- Keeps a rod seal in its seat at the closed end of a 6 mm air bore, and is the stop that a bumper strikes.
- Datum: the bore's end face. The last 0.6 mm of the bore before it stays as drilled, 5.8 mm across. Beyond the end face lies the seat, reamed to 5 mm and 3.9 mm deep. The seal at its bottom is 1.5 mm high and needs 0.2 mm of end play.
- The bumper, 4.6 mm across its nose, must be stopped 0.8 mm before the end face.
- A 2.94 mm rod passes through and must not touch; air has to reach the seal.
- Toward the seat: 22.6 N steady at 8 bar, the landing blow, and up to 100 N at rest when the jaws are forced open.
- The retainer goes in through the bore and must come out the same way when the seal is renewed, without harm to the housing.
- Yearly need: 4,000.

An internal groove for a clip would be hard to cut at the bottom of a 6 mm bore, so I press in a turned ring. Its 5.02 mm shank has 0.02 mm of interference and reaches 2.2 mm into the seat, which leaves 1.7 mm for the seal and its play.

A 5.7 mm flange, 0.8 mm thick, rests on the bore's end face. It sets the depth without a gauge, stops the bumper at the right place, and passes every blow to the housing, so the press fit is only driven home. It also fits back out through the bore.

The hole is threaded M3.5 x 0.35 right through. The thread takes a puller, and its core still clears the rod and lets air through to the seal. The retainer is 6061-T6, turned and tapped from bar, and needs no coating.

The part in CadQuery (millimetres):

```python
"""Seal retainer. The bumper strikes the face at z = 0; the bore's end face is at z = 0.8, and the seat lies above it."""

import cadquery as cq

LEAD_IN = 0.3  # chamfer where one piece enters another
EDGE_BREAK = 0.1
GLAND_D = 5
RETAINER_PRESS, RETAINER_L = 0.02, 3
RETAINER_D = GLAND_D + RETAINER_PRESS
RETAINER_FLANGE_D, RETAINER_FLANGE_T = 5.7, 0.8  # stops on the bore's roof
PULLER_D = 3.5

retainer = (
    cq.Workplane("XZ")
    .polyline([
        (PULLER_D / 2, 0), (RETAINER_FLANGE_D / 2, 0), (RETAINER_FLANGE_D / 2, RETAINER_FLANGE_T),
        (RETAINER_D / 2, RETAINER_FLANGE_T), (RETAINER_D / 2, RETAINER_L - LEAD_IN),
        (RETAINER_D / 2 - EDGE_BREAK, RETAINER_L), (PULLER_D / 2, RETAINER_L),
    ])
    .close()
    .revolve(360, (0, 0, 0), (0, 1, 0))
)

result = retainer
```
